Rain must be kept from running under the plastic cover of a drone's electronics. This seal lies on the body's flat top plate, under the cover's rim.

- Plate edge and rim share one outline. From the centre, a quarter has corners (0,284) (141,274) (235,180) (227,110) (162,110) (160,78) (113,31), with radii 800, 50, 9, 9, 8, 9, 8.
- The closed rim, 2 mm thick, stands 3.4 mm above the plate at that edge.
- Slots in the plate reach 6 mm in from the edge and should be covered. One, 15 mm long, lies near the middle of each 45° waist edge.
- Eight M5 button heads, 9.5 mm across, stand on the plate, two at each of its four 45° corner edges. Their centres are 10.4 mm in from the edge, 19 mm to either side of the 45° line through the plate's centre.
- Four cover brackets, 24 mm wide, stand at the middle of the 45° waist edges. Their outer bend begins about 3 mm inside the edge and meets the plate about 10 mm inside it.
- The cover is held only at those brackets, so closing force is small.
- Sun, water, pesticide; opened several times a day. 200 a year.

Little closing force means a soft seal, so I use closed-cell foam sheet with an adhesive back. A steel-rule die cuts the whole ring at once, without joints that could leak.

The foam is 5 mm thick. At 3.4 mm under the rim it gives 1.6 mm, about a third of its height, which leaves something for a rim that is not quite flat.

The ring follows the plate's edge and is 7 mm wide. That covers the plate's slots, which reach 6 mm in, except at the brackets, and gives the 2 mm rim a broad landing.

A plain ring would run 1.3 mm into the eight screw heads, which reach to 5.7 mm from the edge, and a screw tightened onto foam can work loose. So the ring has a round notch, 12 mm across, about each screw's centre. That leaves 4.4 mm of foam for the rim.

At each bracket a 26 mm wide notch is cut from the inside, starting about 4.7 mm from the edge. The foam left there tucks under the bracket's bend, so the ring stays closed. But the notch bares the inner 1.3 mm of the slot at each bracket, so I ask the plate's designer to have these four slots filled with silicone sealant, level with the plate's top. It goes in from below, just before the plate is set on the body's walls, since foam and bracket cover the slots from above. The walls have tabs that enter these slots, and must do so while the sealant is still wet. Away from the brackets the cover can lift a little, so this is a seal against rain and not against a jet.

The model, in CadQuery:

```python
"""Canopy gasket."""

import math
import cadquery as cq


def cos(degrees):
    return math.cos(math.radians(degrees))


def tan(degrees):
    return math.tan(math.radians(degrees))


SIDES = (1, -1)
QUARTERS = [(1, 1), (-1, 1), (-1, -1), (1, -1)]
ARM_Z = 615  # plane of arms and booms
GAP = 50
ROOF = 4  # the top plate is pressed together in flight, and must not buckle round the bay
ROOF_Z = ARM_Z + GAP / 2
TOP_Z = ROOF_Z + ROOF
OUTLINE = [(0, 284), (141, 274), (235, 180), (227, 110), (162, 110), (160, 78), (113, 31)]  # a quarter, nose to waist
OUTLINE_R = [800, 50, 9, 9, 8, 9, 8]
CANOPY_DRAFT = 6
CANOPY_WALL = 2
SEAL, SEAL_W, SEAL_SQUEEZE = 5, 7, 1.6
CANOPY_Z = TOP_Z + SEAL - SEAL_SQUEEZE
CLIP_W = 24
LATCH_LIP = 1
ARM_ANGLES = (45, 135, 225, 315)
SCREW_R, SCREW_OFF, SCREW_NOTCH = 283, 19, 12  # the plate's outermost M5 screws, along and beside each arm's line; the foam stays clear of their heads


def inset(points, by):
    """A polygon that runs anticlockwise, moved inward with mitred corners."""
    out = []
    for k, p in enumerate(points):
        before, after = p - points[k - 1], points[(k + 1) % len(points)] - p
        a, b = (cq.Vector(-v.y, v.x, 0).normalized() for v in (before, after))
        out.append(p + (a + b) * (by / (1 + a.dot(b))))
    return out


def turn_at(points, k):
    """Degrees by which a polygon turns left at a corner."""
    a, b = points[k] - points[k - 1], points[(k + 1) % len(points)] - points[k]
    return math.degrees(math.atan2(a.cross(b).z, a.dot(b)))


def rounded(points, radii):
    """Lines and arcs along a polygon with rounded corners."""
    outline = cq.Workplane("XY")
    for k, (p, r) in enumerate(zip(points, radii)):
        half = abs(turn_at(points, k)) / 2
        back = (points[k - 1] - p).normalized()
        ahead = (points[(k + 1) % len(points)] - p).normalized()
        start, end = p + back * (r * tan(half)), p + ahead * (r * tan(half))
        middle = p + (back + ahead).normalized() * (r / cos(half) - r)
        outline = outline.lineTo(start.x, start.y) if k else outline.moveTo(start.x, start.y)
        outline = outline.threePointArc((middle.x, middle.y), (end.x, end.y))
    return outline.close()


LEFT_HALF = [(-x, y) for x, y in OUTLINE] + [(-x, -y) for x, y in OUTLINE[:0:-1]]
PLAN = [cq.Vector(s * x, s * y, 0) for s in SIDES for x, y in LEFT_HALF]
PLAN_R = (OUTLINE_R + OUTLINE_R[:0:-1]) * 2


def plan(by=0):
    """The body's outline, moved inward by a wall."""
    radii = [r - by * math.copysign(1, turn_at(PLAN, k)) for k, r in enumerate(PLAN_R)]
    return rounded(inset(PLAN, by), radii)


CLIP_X, CLIP_Y = ((a + b) / 2 for a, b in zip(OUTLINE[5], OUTLINE[6]))
CLIP_IN = (CANOPY_WALL + LATCH_LIP) / cos(CANOPY_DRAFT) - (CANOPY_Z - TOP_Z) * tan(CANOPY_DRAFT)

gasket = plan().extrude(SEAL).cut(plan(SEAL_W).extrude(SEAL))

for sx, sy in QUARTERS:
    clip = (
        cq.Workplane("XY")
        .transformed(
            rotate=(0, 0, math.degrees(math.atan2(sy, -sx))),
            offset=(sx * CLIP_X, sy * CLIP_Y, 0),
        )  # x points inward
        .center(CLIP_IN + SEAL_W / 2 + 2, 0)
        .rect(SEAL_W, CLIP_W + 2)
        .extrude(SEAL)
    )
    gasket = gasket.cut(clip)

for angle in ARM_ANGLES:
    screws = (
        cq.Workplane("XY")
        .transformed(rotate=(0, 0, angle))
        .pushPoints([(SCREW_R, s * SCREW_OFF) for s in SIDES])
        .circle(SCREW_NOTCH / 2)
        .extrude(SEAL)
    )
    gasket = gasket.cut(screws)

result = gasket
```
